A solar wing on our rover is a thin skin on cross ribs, driven from its front end only. Spars between the ribs must carry the turning moment rearward, up to 12 N m, and keep the wing straight. Each wing has two in line, so eight a year.

From the hinge axis, the spar's centre line lies 22 mm outward and 18 mm down. The skin's underside is 8 mm below the axis. The shallowest ribs end at 29 mm below it, and nothing may hang lower, since wheels pass underneath. Adjoining ribs are 532 mm apart, face to face, and have a 4 mm hole on the spar's centre line. The wing is a welded aluminium assembly. It goes from air to vacuum, then from −170 to 120 °C.

Twisting is the load here, and that calls for a closed section. I take square 6061 tube, 20 × 20 × 1.5 mm, sawn to 532 mm and welded between the ribs.

Its height fills the space: it lies against the skin at 8 mm and ends at 28 mm, 1 mm above the ribs' lower edge. Flat sides give the skin a straight seat.

At 12 N m the wall carries 12,000 / (2 × 18.5² × 1.5) = 12 MPa. Two spars in line twist by about 3° at that limit. An open angle of the same size and wall would be some 200 times softer.

Welding closes both ends, but the ribs' 4 mm holes open into the tube and let its air out. The spar itself needs no hole, so one saw cut finishes it.

CAD program (build123d, mm):

```python
"""Wing spar.

The origin lies on the tube's centre line at one end, not on the hinge axis; z runs along the tube.
"""

import math
from build123d import *

Z = Vector(0, 0, 1)


def sin(degrees):
    return math.sin(math.radians(degrees))


def tan(degrees):
    return math.tan(math.radians(degrees))


def outline(corners):
    """A flat face through corners (x, y) or (x, y, corner radius)."""
    points, runs = [Vector(c[0], c[1]) for c in corners], []
    for k, (corner, here) in enumerate(zip(corners, points)):
        back, on = (points[k - 1] - here).normalized(), (points[(k + 1) % len(points)] - here).normalized()
        radius, half = corner[2] if len(corner) > 2 else 0, back.get_angle(on) / 2
        reach = radius / tan(half)
        runs.append((here + back * reach, here + (back + on).normalized() * (radius / sin(half) - radius) if radius else None, here + on * reach))
    edges = []
    for (start, middle, end), following in zip(runs, runs[1:] + runs[:1]):
        if middle is not None:
            edges.append(Edge.make_three_point_arc(start, middle, end))
        edges.append(Edge.make_line(end, following[0]))
    face = Face(Wire(edges))
    return face if face.normal_at().Z > 0 else -face


def half_section(profile):
    """A turned piece's section from its corners (radius, z)."""
    return Plane.XZ * outline(profile)


def bores(holes):
    """What the drills, taps and countersinks take away."""
    cutters = []
    for h in holes:
        r, mouth = h.d / 2, (h.tap or h.d) / 2
        profile = [(0, 0), *([(h.sink / 2, 0), (mouth, h.sink / 2 - mouth)] if h.sink else [(mouth, 0)])]
        profile += [(mouth, h.thread), (r, h.thread)] if h.tap and h.blind else []
        profile += [(r, h.depth), (0, h.depth + 0.6 * r)] if h.blind else [(mouth, h.depth), (0, h.depth)]
        cutters.append(Plane(h.at, z_dir=h.along) * Solid.revolve(half_section(profile), 360, Axis.Z))
    return cutters


def make_plate(face, thickness, holes=()):
    with BuildPart() as piece:
        extrude(face, thickness, Z)
        if holes:
            add(bores(holes), mode=Mode.SUBTRACT)
    return piece.part


WING_L = 1200
BAY_FRONT = -WING_L / 2 - 1
BAY_REAR = 500
RIB_T = 8
DRIVE_RIB_T = 12
SPAR = 20
SPAR_WALL = 1.5
WING_PLAY = 4  # at both end walls: the middle hinge alone holds the wing endwise, so it can grow in the Sun
DRIVE_RIB_Y = BAY_FRONT + WING_PLAY
REAR_RIB_Y = BAY_REAR - 1 - WING_PLAY - RIB_T
SPAR_L = (REAR_RIB_Y - DRIVE_RIB_Y - DRIVE_RIB_T - RIB_T) / 2
width = SPAR
height = SPAR
wall = SPAR_WALL
length = SPAR_L

with BuildSketch() as face:
    RectangleRounded(width, height, 2 * wall)
    RectangleRounded(width - 2 * wall, height - 2 * wall, wall, mode=Mode.SUBTRACT)

result = make_plate(face.sketch, length)
```
